A motor shaft turns one encoder magnet directly and a second one through gears. This part carries the first magnet, drives the second and keeps their fields apart. Depths run rearward from a clip on the shaft.
- Shaft tail: 2.98 mm, depth 0 to 3.8.
- Magnet: 5 mm, in a non-magnetic holder 7.78 mm across, depth 3.9 to 6.5.
- Sensor chip: 4.4 x 5 mm, on the axis, top at 7.4.
- Driven wheel: 30 teeth, module 0.3, 20°, no profile shift, axis 9.45 mm away, tooth band 6.4 to 7.4. It must make 11 turns for 10 of the shaft. A second magnet and chip lie on its axis.
- Room: 11.5 mm across down to depth 3.6.
- Load: under 2 N mm, from inertia, up to 3,200 rpm.
- Annual need: 2,000.

Eleven turns for ten need 33 teeth against 30, which also gives the 9.45 mm centre distance. With under 2 N mm to carry, soft teeth 1 mm wide are enough.

Softness helps, because the part doubles as a magnetic screen. It is a cup of free-cutting steel with a 0.6 mm wall round the magnet, turned and reamed, then hobbed and blackened. The 7.8 mm bore takes the holder. The rim reaches the level of the chip's top, and the chip's corners, 3.3 mm from the axis, stay inside the 3.9 mm bore radius.

The teeth stand on that rim. Their root diameter is 9.15 mm against 9 mm for the cup, so the hob runs out freely. They are thinned by 0.03 mm to turn without binding.

A 4.6 mm nose reaches forward to the clip and gives the 3 mm bore almost the whole shaft tail to bond on. I estimate that this bond holds 200 N mm.

The model, in FreeCAD:

```python
"""Encoder pinion, built about z with the rear toward -z; depth 0, the clip's rear face, is at z = -22.5. Bonded over 3.4 mm of the shaft's tail, up to the clip: that holds 200 N mm, and its own and the wheel's inertia ask under 2, which is 140 MPa on the soft flanks."""

from math import acos, cos, degrees, pi, radians, sin, tan
import FreeCAD as App
import Part
from FreeCAD import Vector

SEAM_BREAK = 0.15
HOLE_BREAK = 0.2
ROTOR_BEARING = (3, 7, 3)
MODULE, PRESSURE_ANGLE = 0.3, 20  # of all gears
STATOR_FRONT = -20.8
COIL_END = 1.5
DISC_GAP = 0.7
DISC_REAR = STATOR_FRONT + COIL_END + DISC_GAP
SHAFT_D = 3
WAVE_T = 0.4
SHAFT_CLIP = (1.9, 4.5, 0.5)
HUB_FLOOR = DISC_REAR - WAVE_T - ROTOR_BEARING[2]
PINION_TEETH = 33
TRAIN_THINNING = 0.03
TRAIN_W = 1
TRAIN_REAR = -29.9
TRAIN_FRONT = TRAIN_REAR + TRAIN_W
PINION_NOSE_D = 4.6
CUP_WALL = 0.6
PINION_CUP = (7.8, -26.4)


def polar(radius, angle, z):
    return Vector(radius * cos(radians(angle)), radius * sin(radians(angle)), z)


def section(*corners):
    """The half section of a turned piece, from corners (diameter, z) or (diameter, z, chamfer)."""
    plain = [Vector(corner[0] / 2, 0, corner[1]) for corner in corners]
    points = []
    for k, (corner, at) in enumerate(zip(corners, plain)):
        sides = (plain[k - 1], plain[(k + 1) % len(plain)])
        points += [at + (side - at).normalize() * corner[2] for side in sides] if len(corner) > 2 else [at]
    return Part.Face(Part.makePolygon(points + [points[0]]))


def tip_d(teeth, shift):
    return MODULE * (teeth + 2 + 2 * shift)


def flank(teeth, shift, thinning, radius):
    """Half the angle that an involute tooth fills at a radius."""
    alpha = radians(PRESSURE_ANGLE)
    roll = acos(min(MODULE * teeth / 2 * cos(alpha) / radius, 1))
    return degrees((pi / 2 + 2 * shift * tan(alpha) - thinning / MODULE) / teeth + tan(alpha) - alpha - tan(roll) + roll)


def tooth_gaps(teeth, shift, thinning, z, width):
    """What a hob takes from a blank; a tooth stands on x."""
    root, tip = MODULE * (teeth / 2 - 1.25 + shift), tip_d(teeth, shift) / 2 + 0.02
    base = max(MODULE * teeth / 2 * cos(radians(PRESSURE_ANGLE)), root + 0.05)
    one = [polar(r, flank(teeth, shift, thinning, r), z) for r in (root, base, (base + tip) / 2, tip)]
    other = [polar(r, 360 / teeth - flank(teeth, shift, thinning, r), z) for r in (root, base, (base + tip) / 2, tip)]
    outline = Part.Wire([
        Part.makeLine(one[1], one[0]),
        Part.makeLine(one[0], other[0]),
        Part.makeLine(other[0], other[1]),
        Part.Arc(other[1], other[2], other[3]).toShape(),
        Part.makeLine(other[3], polar(tip + 0.3, 180 / teeth, z)),
        Part.makeLine(polar(tip + 0.3, 180 / teeth, z), one[3]),
        Part.Arc(one[3], one[2], one[1]).toShape(),
    ])
    gap = Part.Face(outline).extrude(Vector(0, 0, width))
    return [gap.rotated(Vector(0, 0, 0), Vector(0, 0, 1), k * 360 / teeth) for k in range(teeth)]


SHAFT_CLIP_REAR = HUB_FLOOR - SHAFT_CLIP[2]


def toothed_cup(bore, floor, teeth):
    """The corners of a screening cup, from its back round the teeth on its rim to its floor."""
    outside, tip = bore + 2 * CUP_WALL, tip_d(teeth, 0)
    return [(outside, floor + CUP_WALL, SEAM_BREAK), (outside, TRAIN_FRONT), (tip, TRAIN_FRONT, SEAM_BREAK), (tip, TRAIN_REAR, SEAM_BREAK), (bore, TRAIN_REAR, SEAM_BREAK), (bore, floor)]


ENCODER_PINION = section(
    (SHAFT_D, SHAFT_CLIP_REAR, HOLE_BREAK), (PINION_NOSE_D, SHAFT_CLIP_REAR), (PINION_NOSE_D, PINION_CUP[1] + CUP_WALL), *toothed_cup(*PINION_CUP, PINION_TEETH), (SHAFT_D, PINION_CUP[1]))

pinion = ENCODER_PINION.revolve(Vector(0, 0, 0), Vector(0, 0, 1), 360)
pinion = pinion.cut(tooth_gaps(PINION_TEETH, 0, TRAIN_THINNING, TRAIN_REAR, TRAIN_W))

result = pinion
Part.show(result)
```
